A vacuum tool lifts pressed car panels. Some of its suction cups sit far out from the tool's rail, each on an arm of its own.

- A clamp with a 25 mm bore, 24 mm wide, holds the arm at the rail. An equal one at the far end holds the cup. Their centres are 413 mm apart.
- For setting up, the arm must turn and slide in both clamps.
- Load: usually 10 N of panel weight; 170 N at the cup when a panel sticks in its die.
- The tool stops and starts hard, so every gram counts. The arm should weigh less than 300 g.
- Under the 10 N it should sag less than 0.5 mm.
- Oil from the panels; scratches from resetting.
- Four on each tool, 1,200 a year.

Clamps that must turn and slide call for a round, constant section: a length of 25 mm tube, sawn and anodised. The anodising resists scratching when the arm is reset. The length is 445 mm, so that 4 mm stand out beyond each clamp.

A wall of 2.5 mm in 6061-T6 settles weight and strength together. The arm weighs 212 g; a solid bar would weigh nearly 600.

The free length from the edge of the rail's clamp to the cup's clamp is 401 mm. A stuck panel gives 170 N x 0.401 m = 68 N m, or 75 MPa, well below what the alloy bears. The cup then moves 4.7 mm, which does no harm while it pulls free. Under the panel's 10 N the sag is 0.3 mm.

There are no holes or flats. They would weaken the tube at the clamp, where it is loaded most, and fix a setting that should stay free.

The model, in FreeCAD:

```python
"""Long cup arm."""

import FreeCAD as App
import Part
from FreeCAD import Vector

CUP_ARM_D = 25
CUP_ARMS = {"Long cup arm": 445, "Middle cup arm": 375, "Short cup arm": 305}

d = CUP_ARM_D
wall = 2.5
length = CUP_ARMS["Long cup arm"]

outside = Part.makeCylinder(d / 2, length, Vector(0, 0, 0))
bore = Part.makeCylinder(d / 2 - wall, length, Vector(0, 0, 0))

result = outside.cut(bore)
Part.show(result)
```
